Each toothed pulley in a belt drive is held on its shaft by one M6 cap screw in the shaft's end. Something must spread that screw's clamp onto the pulley. The same piece should serve both shafts; 720 are needed a year.

- First shaft: 18 mm bore, keyway reaching 11.8 mm from the axis; the hub face lies in a recess 30 mm across
- Second shaft: the piece bears on a flat ring with a 19.3 mm hole and 54 mm outside
- Both shafts end 0.5 mm below the face to be clamped
- Screw head: 10 mm across, 6 mm high; the nearest wall is 11 mm from the clamped face
- The belt pulls square to the shaft, so the only load is the screw's clamp
- Closed, dry housing

A plain disc does the job on both shafts: 28 mm outside, 6.6 mm hole, 3 mm thick. It is laser cut from mild steel, tumbled and zinc plated.

The 30 mm recess sets the outside and leaves 1 mm all round. At 14 mm radius the disc covers the end of the keyway by 2.2 mm, so the key can't work out. On the other shaft it overlaps the ring by 4.3 mm around the 19.3 mm hole.

Because each shaft ends 0.5 mm low, the disc bears on the pulley and not on the shaft. With the 6 mm screw head it takes 9 mm of the 11 mm available.

It also leaves the disc's middle hollow, so the screw mustn't be tightened fully. Over the 19.3 mm hole the head's edge presses 4.65 mm inside the ring's. At 235 MPa the disc bears 235 × 3² / 4 = 529 N mm per mm of its 10.7 mm width from hole to rim, and dishes for good at about 2π × 529 × 10.7 / 4.65 = 7.6 kN. An M6 screw of class 8.8 at its usual 10 N m clamps with about 8.3 kN. Tighten both screws to 5 N m, about 4.2 kN, with thread locker; that is ample, as the belt doesn't pull along the shaft.

The part in FreeCAD (millimetres):

```python
"""End washer."""

import FreeCAD as App
import Part
from FreeCAD import Vector

END_WASHER_D, END_WASHER_T = 28, 3
CLEAR = {3: 3.4, 4: 4.5, 5: 5.5, 6: 6.6, 8: 9, 10: 11, 12: 13.5, 24: 24.5}

bore = CLEAR[6]
d = END_WASHER_D
thickness = END_WASHER_T

result = Part.makeCylinder(d / 2, thickness).cut(Part.makeCylinder(bore / 2, thickness + 2, Vector(0, 0, -1)))
Part.show(result)
```
